- Two small marking lasers need a rail on which each can be slid and turned until its line falls right.
- Measured from the face of the holding block: the block has a 12.8 mm bore, 22.9 mm deep, closed behind by a plate. A set screw presses in 8.5 mm inside the face.
- The lasers' split clamps have a 12.7 mm bore and are 15.9 mm wide. Their usual places are 25.5 and 58.5 mm out from the face.
- Load: under 200 g in all. Operators touch the rail when they adjust the marks.
- Annual need: 60.

The lasers must slide and turn, so the rail is a plain round bar without flats or holes. The clamps fix its diameter at 12.7 mm, a stock size. It is sawn to length, chamfered at both ends and polished. In 304 stainless it needs no coating, which the clamps would scratch and which would change the fit.

The length is 95 mm. Of that, 19.5 mm sit in the block, well past the set screw, and 3.4 mm stay free in front of the plate so that the bar never bottoms. The other 75.5 mm stand out. The outer clamp ends at 66.4 mm, which leaves it 8.6 mm to move outward before it reaches the end's chamfer.

With less than 200 g on it, sag plays no part.

Both ends have a 0.5 mm chamfer. A plain saw cut leaves a sharp edge, and the outer end stands free where operators reach for the lasers: it could cut a finger and score the clamps' bores as they are slid on.

CAD program (OpenSCAD, mm):

```openscad
// Cross laser rail. It runs outward along y, on the axis x = 84, z = 314; the face of the holding block lies at y = 49.5.

$fn = 96;

LASER_RAIL_D = 12.7;
CROSS_RAIL_AT = [84, 314];
CROSS_RAIL_Y = [30, 125];
END_CHAMFER = 0.5;  // takes the saw's sharp edge off both ends

// A cylinder along z from the origin, chamfered at both ends.
module chamfered_rod(d, length, chamfer) {
    r = d / 2;
    rotate_extrude()
        polygon([
            [0, 0],
            [r - chamfer, 0],
            [r, chamfer],
            [r, length - chamfer],
            [r - chamfer, length],
            [0, length]
        ]);
}

translate([CROSS_RAIL_AT[0], CROSS_RAIL_Y[0], CROSS_RAIL_AT[1]])
    rotate([-90, 0, 0])
        chamfered_rod(LASER_RAIL_D, CROSS_RAIL_Y[1] - CROSS_RAIL_Y[0], END_CHAMFER);
```
